- Carries the torque of a tiny DC motor to the first wheel of a servo's gear train. Measured from the motor's face, in mm.
- Shaft: steel, Ø0.6, 1.5 long, with a flat 0.15 deep. The pinion must stay on without a separate fastener.
- Wheel: acetal, 45 teeth, module 0.15, 25° pressure angle, Ø6.74 tips, on a parallel axis 3.93 away, z 0.25 to 1.05. Reduction 5:1.
- The motor goes in with its pinion on, through a Ø2.2 hole that ends at z 0.5.
- Another wheel passes overhead at z 2.35; gears and rotor can float 0.3 toward each other.
- 45,000 rpm, both ways; 0.19 mN m at stall.
- Greased; 200,000 a year.

A 5:1 reduction onto 45 teeth means 9 teeth here. They are shifted outward by 0.3 module for thicker roots. The tips are 1.72 mm across, so the pinion passes the 2.2 mm hole.

Nylon suits the acetal wheel, and the teeth are barely loaded: 0.19 / 0.655 = 0.29 N, about 6 MPa at the root.

Holding the shaft is the hard part. The bore is 0.57 mm, a 0.03 mm press, with only 0.225 mm of wall under the teeth. A D section carries the torque should the grip relax. The outer end is closed, 0.25 mm thick, and gives the shaft a floor to seat on. The gate sits in the middle of it, so no weld line crosses the stretched wall.

At 1.6 mm long, the pinion spans z 0.15 to 1.75. It covers the wheel's whole face and stays 0.6 mm below the wheel overhead. The first 0.3 mm of the bore is round, so a pin gauge can check the press.

CAD program (CadQuery, mm):

```python
"""Motor pinion. Built on its closed end, which faces away from the motor; the shaft seats on the floor of the D bore"""

import math
import cadquery as cq

LEAD_IN = 0.1  # the chamfers in the bore are half of this
STAGES = [(0.15, 9, 45, 0.3, 1.72, 6.74), (0.15, 12, 44, 0.25, 2.16, 6.74), (0.2, 9, 32, 0.4, 2.32, 6.76), (0.25, 8, 25, 0.45, 2.62, 6.62)]
PIN_X, MOTOR_CENTRES = 4.15, 3.93  # the second is from the wheel's axis to the motor's; the first serves other stages, not built here
PRESSURE_ANGLE = 25
TIP_CLEARANCE = 0.05
ROOT_FILLET = 0.25  # in modules
PINION_LONG, PINION_END = 1.6, 0.25  # length, and thickness of the closed end; it ends well below the wheel that passes overhead
PINION_MOUTH = 0.3  # the round start of its D bore, which takes a pin gauge
PRESS = 0.03  # on the diameter of the motor's shaft
MOTOR_SHAFT_D = 0.6
MOTOR_FLAT = 0.15
CENTRES = [MOTOR_CENTRES, PIN_X, PIN_X, PIN_X]
MESH_SIDES = [180, 180, 0, 180]  # the way from each pinion to its wheel


def flatted_bore(diameter, flat_x):
    """A round bore with a flat on the +X side below its mouth, and a lead-in to each."""
    radius, lead, ledge = diameter / 2, LEAD_IN / 2, PINION_LONG - PINION_MOUTH
    hollow = (
        cq.Workplane("XZ")
        .polyline([(0, PINION_END), (radius, PINION_END), (radius, PINION_LONG - lead), (radius + lead, PINION_LONG), (0, PINION_LONG)])
        .close()
        .revolve(360, (0, 0), (0, 1))
    )
    flat = (
        cq.Workplane("XZ")
        .polyline([(flat_x, 0), (diameter, 0), (diameter, ledge), (flat_x + lead, ledge), (flat_x, ledge - lead)])
        .close()
        .extrude(diameter, both=True)
    )
    return hollow.cut(flat)


def involute(angle):
    return math.tan(angle) - angle


def gear(module, teeth, shift, tip, root, first_tooth, length):
    """An involute gear between these two radii, with a tooth at the angle first_tooth."""
    pressure = math.radians(PRESSURE_ANGLE)
    base = module * teeth / 2 * math.cos(pressure)

    def flank(radius, side):
        half = (math.pi / 2 + 2 * shift * math.tan(pressure)) / teeth
        half += involute(pressure) - involute(math.acos(min(1, base / radius)))
        return radius * math.cos(half), side * radius * math.sin(half)

    start = base if base > root + ROOT_FILLET * module else root - 0.1 * module
    radii, foot = [start + (tip - start) * (k / 4) ** 2 for k in range(5)], root - 0.5 * module
    left = [flank(r, 1) for r in radii]
    right = [flank(r, -1) for r in radii]
    tooth = (
        cq.Workplane("XY")
        .moveTo(right[0][0] * foot / start, right[0][1] * foot / start)
        .lineTo(*right[0])
        .spline(right[1:], includeCurrent=True)
        .lineTo(*left[-1])
        .spline(left[-2::-1], includeCurrent=True)
        .lineTo(left[0][0] * foot / start, left[0][1] * foot / start)
        .close()
        .extrude(length)
    )
    body = cq.Workplane("XY").circle(root).extrude(length)
    for k in range(teeth):
        body = body.union(tooth.rotate((0, 0, 0), (0, 0, 1), first_tooth + 360 * k / teeth))
    return (
        body.edges("|Z")
        .filter(lambda e: abs(math.hypot(e.Center().x, e.Center().y) - root) < 1e-5)
        .fillet(ROOT_FILLET * module)
    )


def pinion_gear(stage, length):
    """It has a gap toward its wheel."""
    module, teeth, _, shift, tip_d, wheel_tip_d = STAGES[stage]
    root = CENTRES[stage] - wheel_tip_d / 2 - TIP_CLEARANCE
    return gear(module, teeth, shift, tip_d / 2, root, MESH_SIDES[stage] + 180 / teeth, length)


bore = MOTOR_SHAFT_D - PRESS
pinion = pinion_gear(0, PINION_LONG).cut(flatted_bore(bore, bore / 2 - MOTOR_FLAT))

result = pinion
```
